In each finger of a prosthetic hand, a link pulls the finger closed from a crank on a worm wheel. Forty a year.

- Pins: 2 mm on the crank and 2.5 mm on the finger, 17.8 mm apart and parallel. Both are hardened and ground.
- The crank pin runs 5 mm from the wheel's axis. The wheel has a hub of 4.4 mm diameter standing in the link's plane.
- With the finger fully closed, the straight line between the pins passes 2.3 mm from the wheel's axis, 4.4 mm up from the crank pin.
- Along the pins there is 1.8 mm of room, between the wheel's web and the frame.
- Pull: up to 610 N, when 20 N pushes on an open fingertip.
- Play at the pins shows at the fingertip, so keep it small.

A straight link would hit the hub: its line passes 2.3 mm from the wheel's axis, and the hub alone takes 2.2 mm. So the shank bows 2.3 mm away from the hub and clears it by about 0.2 mm when the finger is closed.

The bow costs strength. With a shank 3 mm wide and 1.5 mm thick, 610 N gives 610 / 4.5 = 136 MPa of pull and 610 x 2.3 / 2.25 = 624 MPa of bending, 760 MPa in all. That rules out aluminium and mild steel; hard-rolled 301 strip yields near 1,000 MPa. The eyes, 4.6 mm across, see under 200 MPa beside the larger hole.

The 1.5 mm thickness leaves 0.3 mm of the room for running. The flat shape is laser-cut from strip. Both holes are drilled and reamed in one jig, 0.02 mm over their pins, which keeps the play small and the distance the same from rod to rod.

CAD program (build123d, mm):

```python
"""Pull rod."""

from build123d import *

HINGE_PIN = 2.5
LINK_PIN = 2
PIVOT_RUN = 0.02
ROD_L, ROD_T, ROD_W, ROD_EYE, ROD_BOW = 17.8, 1.5, 3, 2.3, 2.3


def rod_sketch():
    """Two eyes on a shank that bows away from the wheel's hub."""
    with BuildSketch() as sketch:
        with BuildLine(mode=Mode.PRIVATE) as spine:
            ThreePointArc((0, 0), (-ROD_BOW, ROD_L / 2), (0, ROD_L))
        SlotArc(spine.edge(), ROD_W)
        with Locations((0, 0), (0, ROD_L)):
            Circle(ROD_EYE)
        fillet(sketch.vertices().filter_by(lambda v: 1 < v.Y < ROD_L - 1), 1)
    return sketch.sketch


with BuildPart() as part:
    extrude(rod_sketch(), amount=ROD_T, dir=(0, 0, 1))
    for y, d in ((0, LINK_PIN), (ROD_L, HINGE_PIN)):
        with Locations((0, y)):
            Hole((d + PIVOT_RUN) / 2)

result = part.part
```
